A drone's motor sits on a flat plate above a round arm tube. Two of these parts, 72 mm apart with the motor midway, join plate and tube.

- Datum: the tube's axis. The tube is phenolic laminate, 25 mm outside with a 1 mm wall, and the part slides on from its end.
- The plate's underside lies 16 mm above the axis. The plate is 3 mm thick and 41 mm wide across the tube, with 3.2 mm holes 16 mm to each side.
- A 3 mm pin through the plate's centreline enters a 3.1 mm hole in the top of the tube. At one of the two places this part must hold that pin tight; both places use the same part.
- Each part takes 21 N upward, and 13 N sideways from the motor's torque.
- Wet with moss-killing solution.
- 320 a year.

The thin laminate tube must be gripped all round, not squeezed at two points, so this is a slit collar. It is milled from 6061-T6, profiled and bored in one direction, then drilled, slit and anodised against the moss-killing solution.

The collar is 7 mm thick, with a 25.1 mm bore that slides on before it is drawn shut. Its round underside is 29 mm across, which leaves a wall of 1.95 mm that can flex. The rest is a block 38 mm wide, whose flat top meets the plate at 16 mm.

Only one side is slit, by 1.5 mm. The plate's screw on that side passes a 3.4 mm hole, crosses the slit and threads into the ear below, so it holds the plate and closes the collar at once. The screw on the solid side ends in 8 mm of M3 thread.

A 3 mm hole on the centreline takes the pin as a press fit.

CAD program (build123d, mm):

```python
"""Mount clamp."""

from functools import cache
from math import hypot, radians, tan
from build123d import *

M3_FREE = 3.4
PITCH = {3: 0.5, 4: 0.7, 5: 0.8, 6: 1}
TAP_DEPTH = 7  # M3 in aluminium
LEAD_IN = 0.5
CLAMP_PLAY = 0.1
DOWEL_D = 3
TUBE_D = 25
CLAMP_W = 38
CLAMP_H = 16
CLAMP_T = 7
CLAMP_D = 29
CLAMP_EAR = 7
CLAMP_BOLT_Y = 16
CLAMP_FILLET = 3.5
SLIT_W = 1.5
MIN = Align.MIN
MID = Align.CENTER
UP = (MID, MID, MIN)
CUT = Mode.SUBTRACT


def facing(at, way):
    """A place whose z points the given way."""
    return Location(Plane(at, z_dir=way))


def rod(at, way, d, length, mode=Mode.ADD):
    with Locations(facing(at, way)):
        Cylinder(d / 2, length, align=UP, mode=mode)


def block(x0, x1, y0, y1, z0, z1, mode=Mode.ADD):
    with Locations((min(x0, x1), min(y0, y1), min(z0, z1))):
        Box(abs(x1 - x0), abs(y1 - y0), abs(z1 - z0), align=(MIN, MIN, MIN), mode=mode)


def drilled(at, way, d, depth):
    """A blind hole that ends in the point of a 140 degree drill."""
    rod(at, way, d, depth, CUT)
    with Locations(facing(Vector(at) + Vector(way).normalized() * depth, way)):
        Cone(d / 2, 0, d / 2 * tan(radians(20)), align=UP, mode=CUT)


def tapped(at, way, d, depth, pitch=None):
    """A blind thread, drilled three pitches deeper."""
    pitch = pitch or PITCH[d]
    drilled(at, way, d - pitch, depth + 3 * pitch)
    rod(at, way, d, depth, CUT)


def lead_in(at, way, d, size=LEAD_IN):
    with Locations(facing(at, way)):
        Cone(d / 2 + size, d / 2, size, align=UP, mode=CUT)


def clamp_outline():
    with BuildSketch() as outline:
        with Locations((0, -CLAMP_EAR)):
            RectangleRounded(CLAMP_W, CLAMP_H + CLAMP_EAR, 1, align=(MID, MIN))
        Circle(CLAMP_D / 2)
        fillet([v for v in outline.vertices() if abs(hypot(v.X, v.Y) - CLAMP_D / 2) < 0.01], CLAMP_FILLET)
    return outline.sketch


@cache
def make_mount_clamp():
    """A slit collar round z, the tube's axis; y points up to the plate. One plate screw ends in the solid side; the other crosses the slit and squeezes the tube."""
    with BuildPart() as clamp:
        extrude(clamp_outline(), CLAMP_T / 2, both=True)
        Cylinder((TUBE_D + CLAMP_PLAY) / 2, CLAMP_T, mode=CUT)
        for side in (-1, 1):
            lead_in((0, 0, side * CLAMP_T / 2), (0, 0, -side), TUBE_D + CLAMP_PLAY)
        rod((0, 0, 0), (0, 1, 0), DOWEL_D, CLAMP_H, CUT)
        block(0, CLAMP_W, -SLIT_W / 2, SLIT_W / 2, -CLAMP_T, CLAMP_T, CUT)
        tapped((-CLAMP_BOLT_Y, CLAMP_H, 0), (0, -1, 0), 3, TAP_DEPTH + 1)
        rod((CLAMP_BOLT_Y, 0, 0), (0, 1, 0), M3_FREE, CLAMP_H, CUT)
        rod((CLAMP_BOLT_Y, 0, 0), (0, -1, 0), 3, CLAMP_D, CUT)
    return clamp.part


result = make_mount_clamp()
```
